Design the main structure of a small racing quadcopter, 600 a year, weighing at most 50 g. From the centre of its top face, with the nose toward -y, four motors stand at x and y ±70.7 mm. They have M3 holes on 16 and 19 mm crosses and shaft clips up to 7 mm across. Boards mount on top on a 30.5 mm square of M3 screws, headed from below. A roll cage stands on four soles, 5 mm in x by 7 mm in y, at x ±11.5 and y ±23.5; each has a spigot 4.8 mm across and 1 mm long with an M3 thread up its middle, screwed from below. A soft battery is strapped flat under the middle, where no screw may protrude. Each motor lifts 14 N and may rise 1 mm; a crash puts 100 N on the tip of one mount, up to 18 mm past the motor axis, without lasting bend. It works in wet grass.

Stiffness and the 100 N crash have to fit into 50 g. I choose 7075-T6, which yields at about 500 MPa, milled from plate and anodised. A solid X 4.5 mm thick weighs 82 g. Thinned to 50 g it is 2.7 mm, and a 9.5 mm arm then sees over 600 MPa at its root.

I keep 4.5 mm and cut pockets 3.7 mm deep from below. Two ribs run along each arm, 2.75 mm wide near the root and thinner outward. The worst section sees 5,970 N·mm / 15 mm³ = 400 MPa.

Full thickness stays under the motor screws, whose 3.1 × 4.6 mm slots cover both crosses, and round the base screws. An 8 mm hole clears each shaft clip. Stack screw heads up to 2 mm tall sink into recesses and base screws into countersinks, so the battery lies on metal only. Sockets 5 mm across and 1.2 mm deep locate the spigots. Pocket corners of 1.75 mm let a 3 mm cutter through.

The model, in CadQuery:

```python
"""Base. The origin is the centre of the underside, so the top face lies at z = 4.5; the nose points to -y."""

from math import cos, radians, sin
import cadquery as cq

MOTOR_DIAGONAL = 200
ARM_L = MOTOR_DIAGONAL / 2
ARM_ANGLE = 45
BASE_T = 4.5
ARM_W = 9.5
WAIST_R = 28.5                  # of the flank between a front and a rear arm
ROOT_R = 20                     # blends an arm into the lobe under a sole of the cage
LOBE_Y = 28.5
LOBE_R = 3
NOTCH_Y = 21.5
NOTCH_R = 8
PAD_FLANK = [(-24.5, ARM_W / 2, 20), (-2.2, 14.2, 19), (9.3, 9.1, 32)]
PAD_POINT = 21
PAD_TIP_R = 5.2
TOP_EDGE_R = 1
MOTOR_PATTERN = (16, 19)        # M3 crosses of 22xx and 23xx motors
MOTOR_SLOT_W = 3.1
SHAFT_HOLE_D = 8
STACK_PITCH = 30.5              # M3 square of 36 mm flight controllers
STACK_HOLE_D = 3.1
FOOT_HOLE_D = 3.4
COUNTERSINK_D = 6.9             # sinks the base screws below the face that the battery lies on
SOCKET_D = 5                    # in the top face, for the cage's spigots
SOCKET_DEPTH = 1.2
LEAD_IN = 0.3                   # of the sockets
SKIN_T = 0.8
FLOOR_R = 0.5
POCKET_R = 1.75
BLEND_R = 15
CHANNEL_W = 6                   # between the ribs, where it takes the head of a stack screw
HEAD_ROOM = 2                   # under the ledge round a stack hole
HEAD_ROOM_L = 9
RIB_CROTCH = 7                  # from the middle to where the ribs of two arms meet
SEAT_CROTCH = 3.6               # the same on a pad, which keeps a cross of full thickness for the motor screws
SEAT_R = 3
INNER_CHANNEL = [(4, CHANNEL_W / 2, POCKET_R), (19, CHANNEL_W / 2, POCKET_R)]
OUTER_CHANNEL = [(24, CHANNEL_W / 2, POCKET_R), (28, CHANNEL_W / 2, BLEND_R), (35, 2, BLEND_R), (44, 2, BLEND_R),
                 (58, 2.9, BLEND_R), (76, 3.5, BLEND_R), (ARM_L - SEAT_CROTCH - 8.5, 8.5, POCKET_R),
                 (ARM_L - SEAT_CROTCH, 0, SEAT_R)]
TIP_POCKET = [(ARM_L + SEAT_CROTCH, 0, SEAT_R), (ARM_L + SEAT_CROTCH + 6.9, 6.9, POCKET_R), (118, 0, 4)]
FLANK_POCKET = [(ARM_L, SEAT_CROTCH, SEAT_R), (ARM_L + 6.3, SEAT_CROTCH + 6.3, POCKET_R), (99, 11.4, 5),
                (ARM_L - 7.6, SEAT_CROTCH + 7.6, POCKET_R)]
WAIST_POCKET_X = 17.5           # where the pockets between the arms end
END_POCKET_Y = 19.2             # leaves a thicker rim, which ties each pair of arms across its notch
STANDOFF_L = 19                 # the gap between the two sides of the cage
EDGE_BREAK = 0.2                # of the underside, pocket edges included
RAIL_T = 4                      # thickness of a side of the cage
REAR_STANDOFF = (24, 27)        # the cage's rear spacer: its y, and its height above the top face
EYE_R = 3                       # from the spacer's axis back to the rear end of the soles
FOOT_L = 7                      # length of a sole in y
FOOT_Y = REAR_STANDOFF[0] + EYE_R - FOOT_L / 2
MOTOR_XY = ARM_L * cos(radians(ARM_ANGLE))
MOTORS = [(sx * MOTOR_XY, sy * MOTOR_XY) for sx, sy in ((1, 1), (1, -1), (-1, -1), (-1, 1))]
SLOT_RADIUS = sum(MOTOR_PATTERN) / 4
SLOT_TRAVEL = (MOTOR_PATTERN[1] - MOTOR_PATTERN[0]) / 2
STACK_RADIUS = STACK_PITCH / 2 / cos(radians(ARM_ANGLE))
POCKET_DEPTH = BASE_T - SKIN_T
RAIL_X = (STANDOFF_L + RAIL_T) / 2
FEET = [(sx * RAIL_X, sy * FOOT_Y) for sx, sy in ((1, 1), (1, -1), (-1, -1), (-1, 1))]


def rounded_polygon(corners):
    """A face through corners (x, y, radius); a radius of 0 leaves the corner sharp."""
    points = [(x, y) for x, y, _ in corners]
    shape = cq.Sketch().polygon(points + points[:1])
    for x, y, radius in corners:
        if radius:
            shape = shape.reset().vertices(cq.selectors.NearestToPointSelector((x, y, 0))).fillet(radius)
    return shape.reset()


def base_outline():
    """The plan of the base: one quarter, from the waist round a pad to the notch, mirrored twice."""
    c, s = cos(radians(ARM_ANGLE)), sin(radians(ARM_ANGLE))

    def on_pad(past, off, radius):
        return (ARM_L + past) * c - off * s, (ARM_L + past) * s + off * c, radius

    crotch = ARM_W / 2 / s
    notch_corner = NOTCH_Y - NOTCH_R * (1 / c - 1)
    quarter = [
        (crotch, 0, WAIST_R),
        *[on_pad(past, -off, radius) for past, off, radius in PAD_FLANK],
        on_pad(PAD_POINT, 0, PAD_TIP_R),
        *[on_pad(*corner) for corner in reversed(PAD_FLANK)],
        (LOBE_Y - crotch, LOBE_Y, ROOT_R),
        (LOBE_Y - notch_corner, LOBE_Y, LOBE_R),
        (0, notch_corner, NOTCH_R),
    ]
    half = quarter[:-1] + [(-x, y, r) for x, y, r in reversed(quarter[1:])]
    return rounded_polygon(half + [(-x, -y, r) for x, y, r in half])


def symmetric_pocket(half):
    """A face through the corners of one half and their mirror images in x."""
    return rounded_polygon([(x, -y, r) for x, y, r in half if y] + half[::-1])


def arm_pockets():
    """The pockets under an arm that lies along x."""
    return [symmetric_pocket(INNER_CHANNEL), symmetric_pocket(OUTER_CHANNEL), symmetric_pocket(TIP_POCKET),
            rounded_polygon(FLANK_POCKET), rounded_polygon([(x, -y, r) for x, y, r in reversed(FLANK_POCKET)])]


def turned(sketch, angle):
    """The sketch, turned about the origin."""
    return sketch.moved(cq.Location((0, 0, 0), (0, 0, 1), angle))


def middle_pockets():
    """The pockets behind the +x flank of the waist and behind the rear notch."""
    waist, end = (symmetric_pocket([(RIB_CROTCH, 0, POCKET_R), (reach, reach - RIB_CROTCH, POCKET_R)])
                  for reach in (WAIST_POCKET_X, END_POCKET_Y))
    return [waist, turned(end, 90)]


pockets = [turned(pocket, ARM_ANGLE + 90 * i) for pocket in arm_pockets() for i in range(4)]
pockets += [turned(pocket, 180 * i) for pocket in middle_pockets() for i in range(2)]

base = cq.Workplane("XY").placeSketch(base_outline()).extrude(BASE_T)
base = base.faces(">Z").edges().fillet(TOP_EDGE_R)
base = base.cut(cq.Workplane("XY").placeSketch(*pockets).extrude(POCKET_DEPTH))
base = base.faces("|Z").faces(">Z[1]").edges().fillet(FLOOR_R)
head_room = (
    cq.Workplane("XY")
    .polarArray(STACK_RADIUS, ARM_ANGLE, 360, 4)
    .rect(HEAD_ROOM_L, CHANNEL_W)
    .extrude(HEAD_ROOM)
)
base = base.cut(head_room)
base = base.faces("<Z").edges().chamfer(EDGE_BREAK)

slot_l = SLOT_TRAVEL + MOTOR_SLOT_W
holes = (
    cq.Workplane("XY")
    .pushPoints(MOTORS)
    .circle(SHAFT_HOLE_D / 2)
    .pushPoints([(x + side * SLOT_RADIUS, y) for x, y in MOTORS for side in (1, -1)])
    .slot2D(slot_l, MOTOR_SLOT_W)
    .pushPoints([(x, y + side * SLOT_RADIUS) for x, y in MOTORS for side in (1, -1)])
    .slot2D(slot_l, MOTOR_SLOT_W, 90)
    .pushPoints([(sx * STACK_PITCH / 2, sy * STACK_PITCH / 2) for sx in (1, -1) for sy in (1, -1)])
    .circle(STACK_HOLE_D / 2)
    .extrude(BASE_T)
)
base = base.cut(holes)
base = (
    base.faces("<Z").workplane(origin=(0, 0, 0))
    .pushPoints(FEET)
    .cskHole(FOOT_HOLE_D, COUNTERSINK_D, 90)
    .faces(">Z").workplane(origin=(0, 0, BASE_T))
    .pushPoints(FEET)
    .cskHole(SOCKET_D, SOCKET_D + 2 * LEAD_IN, 90, SOCKET_DEPTH)
)

result = base
```
